Four short posts hold a robot's upper module 65 mm above the steel plate of its base; a scanner looks out between them, so they are in plain view. That makes 3,200 a year.

From the post's axis, both plates have M6 clearance holes at x = ±23 and a 19 mm hole in the middle, 24 mm in the upper plate where the hose passes. Cables with their plugs, or a 14 mm hose, run through that hole from plate to plate. The cable grommets have a lip of 21.4 mm diameter on the post's side. The post comes up through an opening of 66.2 × 31.2 mm, corner radius 10.6, in a plastic deck.

The module weighs 24 kg full. If somebody pushes the robot until it tips, one post sees about 250 N, up or down. Disinfectant mist settles on the outside.

Strength hardly matters here: 250 N on some 1,190 mm² is 0.2 MPa. The passage and the screws set the section.

The middle is a duct of 30 × 22 mm, which takes the grommet's 21.4 mm lip. An M6 hole lies on each side of it, with 5 mm of metal between thread and duct and 6.5 mm outside. The outline is 65 × 30 mm with 10 mm corners, 0.6 mm clear of the deck all round.

The section is the same over the whole length, so I have it extruded in 6063 with the duct and two 5 mm screw holes already in it. The 3,200 posts use about 210 m a year, and the die saves milling every duct. What remains is to cut each post to 65 mm, tap M6, 15 mm deep, at both ends, and powder coat it against the mist.

The model, in build123d:

```python
"""Post."""

from build123d import *

END_THREAD = 15
POST, POST_L, POST_VOID, POST_SCREW = (65, 30, 10), 65, (30, 22, 5), 23
ON = (Align.CENTER, Align.CENTER, Align.MIN)


def holes(*sets):
    """A sketch of round holes from sets of (diameter, centres)."""
    with BuildSketch() as sketch:
        for d, centres in sets:
            with Locations(*centres):
                Circle(d / 2)
    return sketch.sketch


def row(xs, y=0):
    return [(x, y) for x in xs]


def post_section():
    with BuildSketch() as sketch:
        RectangleRounded(*POST)
        RectangleRounded(*POST_VOID, mode=Mode.SUBTRACT)
        add(holes((5, row((-POST_SCREW, POST_SCREW)))), mode=Mode.SUBTRACT)
    return sketch.sketch


with BuildPart() as post:
    extrude(post_section(), POST_L)
    with Locations(*[(x, 0, z) for x in (-POST_SCREW, POST_SCREW) for z in (0, POST_L - END_THREAD)]):
        Cylinder(3, END_THREAD, align=ON, mode=Mode.SUBTRACT)

result = post.part
```
